The driven fingertip of a robot's middle finger needs its hinge shaft. Only one is wanted each year.

Positions run from mid-width, left being negative. Two bearings, bore 4 mm, have their outer faces at ±5.8 mm; their inner rings are 5.2 mm outside, and only these may be touched. A pulley's hub sits between them. An M1.6 set screw at −1.6 mm makes the shaft turn with the fingertip.

On the left, an angle sensor's inner face lies at −7.0 mm and it is 2.1 mm thick. Its rotor has a 4 mm D-hole with the flat 1.5 mm from the centre, facing the set screw's way. Between bearing and sensor there is room for a 0.2 mm shim and a 0.6 mm E-clip for a 3.2 mm groove. The right side is free. Whoever assembles it must be able to turn the shaft until its flat meets the set screw. Wires load the joint with up to 145 N, 1.5 mm right of centre.

The shaft goes in from the right, up to a head, and an E-clip closes it on the left. The clip's groove starts at −6.0 mm, just behind the shim, and is 0.65 mm wide for the 0.6 mm clip. It lies outside the bearings, so the wires' load never bends the shaft there.

The head is a hexagon 5.5 mm across flats, so a spanner can turn the flat to the set screw. Its corners would rub on the bearing's outer parts, so a 5 mm round collar, 0.3 mm thick, comes first and touches only the inner ring. A plain 4 mm stub runs 3 mm beyond the head.

The set screw's flat is 3 mm long; the sensor's reaches the shaft's left end at −9.2 mm. I turn the piece from 303 stainless and mill hexagon and flats. The nearer bearing takes about 96 N, or 8 MPa of shear in the 3.99 mm journal.

The part in CadQuery (millimetres):

```python
"""Tip shaft."""

import math
import cadquery as cq

LEAD_IN = 0.3
SHAFT_D, SHAFT_FIT = 4, 0.01
JOURNAL_R = (SHAFT_D - SHAFT_FIT) / 2
HEAD_D, HEAD_AF, HEAD_NECK = 5, 5.5, 0.3
HEAD_H, STUB_L = 3, 3
SHIM_T = 0.2
CLIP_GROOVE = 3.2
CLIP_T = 0.6
CLIP_PLAY = 0.05
SENSOR_FLAT, SET_FLAT, SET_FLAT_L = 1.5, 1.6, 3  # from the shaft's axis; both flats face the same way
PULLEY_W = 3.2
LINK_X1 = -PULLEY_W / 2
SENSOR_T = 2.1
MOUNT_PLAY = 0.1
MOUNT_FLOOR = 1.2  # room for a clip or collar; between the fingers the sensor lies flat on its side plate
CHEEK_OUT = 5.8


def sensor_end(outer, floor):
    return -outer - floor - SENSOR_T - MOUNT_PLAY


def shaft_profile(outer, floor):
    """Head, journal and sensor end of a shaft between walls whose outer faces are at +-outer; under a raised sensor it has a clip groove."""
    r, end, top, groove = JOURNAL_R, sensor_end(outer, floor), outer + HEAD_H, -outer - SHIM_T
    return [
        (end, 0), (end, r - LEAD_IN), (end + LEAD_IN, r),
        (groove - CLIP_T - CLIP_PLAY, r), (groove - CLIP_T - CLIP_PLAY, CLIP_GROOVE / 2),
        (groove, CLIP_GROOVE / 2), (groove, r),
        (outer, r), (outer, HEAD_D / 2), (top, HEAD_D / 2),
        (top, r), (top + STUB_L - LEAD_IN, r), (top + STUB_L, r - LEAD_IN), (top + STUB_L, 0),
    ]


def shaft_flats(outer, floor, set_x):
    """(from, to, height) of the flats for the sensor and for the set screw."""
    return [(sensor_end(outer, floor), -outer - floor, SENSOR_FLAT), (set_x - SET_FLAT_L / 2, set_x + SET_FLAT_L / 2, SET_FLAT)]


TIP_HEXAGON = CHEEK_OUT + HEAD_NECK, CHEEK_OUT + HEAD_H

pin = (
    cq.Workplane("XZ")
    .polyline(shaft_profile(CHEEK_OUT, MOUNT_FLOOR))
    .close()
    .revolve(360, (0, 0), (1, 0))
)

for x0, x1, height in shaft_flats(CHEEK_OUT, MOUNT_FLOOR, LINK_X1):
    pin = pin.cut(
        cq.Workplane("XY")
        .box(x1 - x0, SHAFT_D, SHAFT_D, centered=(False, True, False))
        .translate((x0, 0, height))
    )

hexagon = (
    cq.Workplane("YZ")
    .workplane(offset=TIP_HEXAGON[0])
    .polygon(6, HEAD_AF / math.cos(math.pi / 6))
    .extrude(TIP_HEXAGON[1] - TIP_HEXAGON[0])
)

result = pin.union(hexagon)
```
